A small indoor robot carries its battery low down over the rear castors. This part locates the pack on the steel bridge there. We need 2,000 a year.

Datum: middle of the pack, top of the bridge; +y is rearward.

- Pack: 228 wide, 140 long, 80 high, 4.9 kg. It rests on two rubber strips, 20 × 126 × 4 mm, at x ±78.
- The pack must slide out to the rear; a separate strap closes that end.
- The bridge is flat from y -22 to +90. It has M4 threads at (±60, -10) and (±18, +82); the strap shares the rear pair.
- Castor screw heads, 9.5 across and 2.8 high, stand on the bridge at (±99, +16) and (±99, +62).
- Moving parts begin at y -77.
- Braking reaches 2.7 m/s², pushing the pack forward.
- Dry interior, occasional damp.

Braking pushes the pack forward with only 4.9 × 2.7 = 13 N, so thin sheet is enough: 1.5 mm steel, laser cut, with three lips bent up and zinc plated. There are lips at the front and both sides and none at the rear, where the pack slides out.

The lips are 20 mm high. The rubber lifts the pack 4 mm off the floor, so they still overlap its sides by 14.5 mm. Between the side lips there are 229 mm for a 228 mm pack.

The bridge's flat starts well behind the pack's front edge, so about 50 mm of tray overhangs. The side lips run along most of that length and stiffen it. The lips stop short of each other at the corners, so nothing has to be welded.

Four 11 mm holes clear the castor screws' heads, which lets the floor lie flat on the bridge. The four screw holes are 4.5 mm.

CAD program (FreeCAD, mm):

```python
"""Battery tray. Lips at the front and the sides; the pack slides out to the rear.

z = 0 is the top of the bridge. y = 0 is the robot's drive axle, so the middle of the pack, the brief's datum, lies at y = 136.
"""

import math

import FreeCAD as App
import Part
from FreeCAD import Vector

REAR = 1
SIDES = (1, -1)
CASTOR_X = 122
CASTOR_Y = 175
CASTOR_HOLES = 46
BRIDGE_Y = (80, 110, 226)
BATTERY, BATTERY_Y = (228, 140, 80), 136  # over the rear castors, where its weight holds the tail down in braking
TRAY_T = 1.5
TRAY_LIP = 20
TRAY_SCREW = (60, 126)
STRAP_SCREW = (18, 218)
CLEAR = {3: 3.4, 4: 4.5, 5: 5.5, 6: 6.6}


def corners(x, y):
    return [(i * x, j * y) for j in (-1, 1) for i in SIDES]


def pair(x, y):
    return [(s * x, y) for s in SIDES]


def holes(d, points):
    """Upright through holes, as a body to cut with. A hole of a thread's own size is tapped."""
    return Part.makeCompound([Part.makeCylinder(d / 2, 16, Vector(x, y, -8)) for x, y in points])


def flange(edge, out, up, length, height, t):
    """A square bend with an inner radius of t, and its leg. edge: the middle of the outside corner; out: the way its outer face looks."""
    along = out.cross(up)
    start = edge - along * (length / 2)

    def at(u, v):
        return start + out * u + up * v

    def on_bend(r):
        return at(-2 * t + r * math.sqrt(0.5), 2 * t - r * math.sqrt(0.5))

    profile = Part.Wire([
        Part.Arc(at(-2 * t, 0), on_bend(2 * t), at(0, 2 * t)).toShape(),
        Part.LineSegment(at(0, 2 * t), at(0, height)).toShape(),
        Part.LineSegment(at(0, height), at(-t, height)).toShape(),
        Part.LineSegment(at(-t, height), at(-t, 2 * t)).toShape(),
        Part.Arc(at(-t, 2 * t), on_bend(t), at(-2 * t, t)).toShape(),
        Part.LineSegment(at(-2 * t, t), at(-2 * t, 0)).toShape(),
    ])
    return Part.Face(profile).extrude(along * length)


def castor_screws(end):
    return [(s * CASTOR_X + x, end * CASTOR_Y + y) for s in SIDES for x, y in corners(CASTOR_HOLES / 2, CASTOR_HOLES / 2)]


def tray_screws():
    return pair(*TRAY_SCREW) + pair(*STRAP_SCREW)


t, x, nose, tail = TRAY_T, BATTERY[0] / 2 + 0.5 + TRAY_T, BATTERY_Y - BATTERY[1] / 2 - 0.5 - TRAY_T, BRIDGE_Y[2]
tray = Part.makeBox(2 * x - 4 * t, tail - nose - 2 * t, t, Vector(-x + 2 * t, nose + 2 * t, 0))
flanges = [flange(Vector(0, nose, 0), Vector(0, -1, 0), Vector(0, 0, 1), 2 * x - 8 * t, TRAY_LIP, t)]
for s in SIDES:
    flanges.append(flange(Vector(s * x, BATTERY_Y, 0), Vector(s, 0, 0), Vector(0, 0, 1), BATTERY[1] - 8, TRAY_LIP, t))
tray = tray.multiFuse(flanges).removeSplitter()
tray = tray.cut(holes(CLEAR[4], tray_screws()))
tray = tray.cut(holes(11, [(u, v) for u, v in castor_screws(REAR) if abs(u) < x]))  # over the castors' screws

result = tray
Part.show(result)
```
